A battery of 11 kg sits on a sheet tray that a technician slides into a robot from the front. This part guides and carries the tray's right edge on a flat deck. From the battery's centre, x to the right and y inward: the tray is 2 thick, its edge lies at x = 200 and its flat end runs from y = -64 to 61, with corners rounded by 5. Screw heads 8 high stand on the deck in the tray's path. The deck has M4 threads at (214, -50), (214, 50) and (193, -55); the last one is for a screw that locks the tray through a 5 mm hole. The guide carries half the weight, about 55 N. 40 a year.

The tray must clear heads of 8, so its running face is 10 above the deck. It supports the outer 13 mm of the tray.

A wall 6 thick stands 0.5 outside the tray's edge. A lip of 3 reaches over the edge, in a slot 2.5 high for the 2 mm sheet, so the tray cannot lift. The lip starts only at y = -40 and leaves the locking screw free from above. A stop at y = 61 ends the travel just where the tray's hole meets the thread. The tray's round corner begins at x = 195, so a stop that began at 194.5 like the lip would meet only 0.5 of straight edge, and a tray pushed home hard would dent it. The stop therefore reaches in to x = 187, where it meets 8.

For blind insertion, the floor drops 3 at the mouth and the side wall opens by 4.5 over 20 mm.

Lip, stop and both lead-ins in one piece would be awkward to mill. Sintered PA12 needs no tool at 40 a year and slides dry on sheet metal. A flange 4 thick outside the wall takes the two mounting screws.

The part in build123d (millimetres):

```python
"""Tray guide right."""

import functools
from build123d import *

WALL = 3  # thickness of the lip
TRAY_T = 2
TRAY_HALF = 200
TRAY_ENDS = (-64, 61)
TRAY_LOCK = (193, -55)
GUIDE_FLOOR, GUIDE_WALL, GUIDE_PLAY, GUIDE_LAP, GUIDE_SCREWS = 10, 6, 0.5, 13, [(214, -50), (214, 50)]
DECK_T = 4
COVER_HOLE = 5  # M4, with room for what bending, forming and printing scatter
HIGH = (Align.CENTER, Align.CENTER, Align.MAX)
UP = (0, 0, 1)


def seat(point, way):
    """A place whose z points that way."""
    return Plane(origin=point, z_dir=way).location


def bore(points, way, d, depth):
    """Holes that enter a face which looks that way."""
    with Locations(*[seat(p, way) for p in points]):
        Cylinder(d / 2, depth, align=HIGH, mode=Mode.SUBTRACT)


def rounded(corners):
    """A sketch from corners (x, y, radius)."""
    with BuildSketch() as shape:
        Polygon(*[c[:2] for c in corners], align=None)
        for x, y, r in corners:
            if r:
                fillet(shape.vertices().sort_by_distance((x, y, 0))[0], r)
    face = shape.face()
    return Sketch([face if face.normal_at().Z > 0 else -face])


@functools.cache
def make_tray_guide_right():
    """The tray is led in at the front, runs under a lip, and stops at the far end over the hole for its screw."""
    inner, wall, top = TRAY_HALF - GUIDE_LAP, TRAY_HALF + GUIDE_PLAY, GUIDE_FLOOR + TRAY_T + GUIDE_PLAY
    front, lip, outer = TRAY_ENDS[0] - 6, TRAY_LOCK[1] + 15, GUIDE_SCREWS[0][0] + 7
    section = [(inner, 0), (outer, 0), (outer, DECK_T), (wall + GUIDE_WALL, DECK_T), (wall + GUIDE_WALL, top + WALL), (wall - GUIDE_WALL, top + WALL), (wall - GUIDE_WALL, GUIDE_FLOOR), (inner, GUIDE_FLOOR)]
    way = [(front, GUIDE_FLOOR - 3), (front + 8, GUIDE_FLOOR), (TRAY_ENDS[1], GUIDE_FLOOR), (TRAY_ENDS[1], top), (lip + 10, top), (lip, top + 2), (lip, top + WALL), (front, top + WALL)]
    with BuildPart() as guide:
        extrude(Plane.XZ.offset(-front) * rounded([(x, z, 0) for x, z in section]), amount=front - TRAY_ENDS[1] - GUIDE_WALL)
        extrude(Plane.YZ * rounded([(y, z, 0) for y, z in way]), amount=wall, mode=Mode.SUBTRACT)
        with Locations((inner, TRAY_ENDS[1], 0)):  # the stop reaches in past the lip, to meet the tray's straight edge
            Box(wall - inner, GUIDE_WALL, top + WALL, align=(Align.MIN, Align.MIN, Align.MIN))
        extrude(Plane.XY.offset(GUIDE_FLOOR - 3) * rounded([(wall, front, 0), (wall + GUIDE_WALL - 1.5, front, 0), (wall, front + 20, 0)]), amount=top, mode=Mode.SUBTRACT)
        bore([(x, y, GUIDE_FLOOR) for x, y in (*GUIDE_SCREWS, TRAY_LOCK)], UP, COVER_HOLE, GUIDE_FLOOR)
    return guide.part


result = make_tray_guide_right()
```
